Four M2 pan-head screws hold a 28 g video unit on top of a drone's 2 mm plate, from below. The screws touch the unit's earthed case, so they must stay electrically clear of the plate, both in its 3.7 mm holes and under their heads. Each head is 4 mm across and 1.6 mm high, and it hangs under the craft where grass brushes past. The screws are 6 mm long and also pass a 0.25 mm sheet above the plate; at least 3 mm should stay in the unit's thread. At full thrust the unit presses on the plate with about 0.6 N at each. Plan for 8,000 a year.

It has to be an insulating sleeve and washer in one, and it is round, so I turn it from acetal bar. Acetal cuts cleanly at thin walls and takes up hardly any water.

The sleeve is 3.6 mm outside with a 2.2 mm bore, and fills the hole with 0.05 mm to spare all round. It is 1.9 mm long, just short of the 2 mm plate, so the screw clamps the plate and not the end of the sleeve.

Under the plate is a 6 mm head, 1.7 mm high, that tapers to 5 mm so that grass slides off. The screw sits in a 4.1 mm counterbore on a 0.6 mm floor. That leaves 6 - 0.6 - 2 - 0.25 = 3.15 mm in the thread. The screw's head stands 0.5 mm proud, which is harmless here, since it is well clear of the plate.

The part in build123d (millimetres):

```python
"""Cone rivet, drawn upside down: z = 0 is the underside of the plate, the head rises from it and the sleeve goes down into the hole."""

from build123d import *

M2_CLEAR = 2.2
CONE_RIM = 0.4
RIVET_D, RIVET_TIP_D, RIVET_H, RIVET_BORE, RIVET_FLOOR = 6, 5, 1.7, 4.1, 0.6
RIVET_SLEEVE_D = 3.6
RIVET_SLEEVE_H = 1.9


def section(points):
    """Half the section of a round piece, as (radius, z), to revolve about z."""
    return Plane.XZ * Face(Wire.make_polygon(points))


with BuildPart() as rivet:
    revolve(section([(M2_CLEAR / 2, -RIVET_SLEEVE_H), (RIVET_SLEEVE_D / 2, -RIVET_SLEEVE_H), (RIVET_SLEEVE_D / 2, 0), (RIVET_D / 2, 0), (RIVET_D / 2, CONE_RIM), (RIVET_TIP_D / 2, RIVET_H),
                     (RIVET_BORE / 2, RIVET_H), (RIVET_BORE / 2, RIVET_FLOOR), (M2_CLEAR / 2, RIVET_FLOOR)]), Axis.Z)

result = rivet.part
```
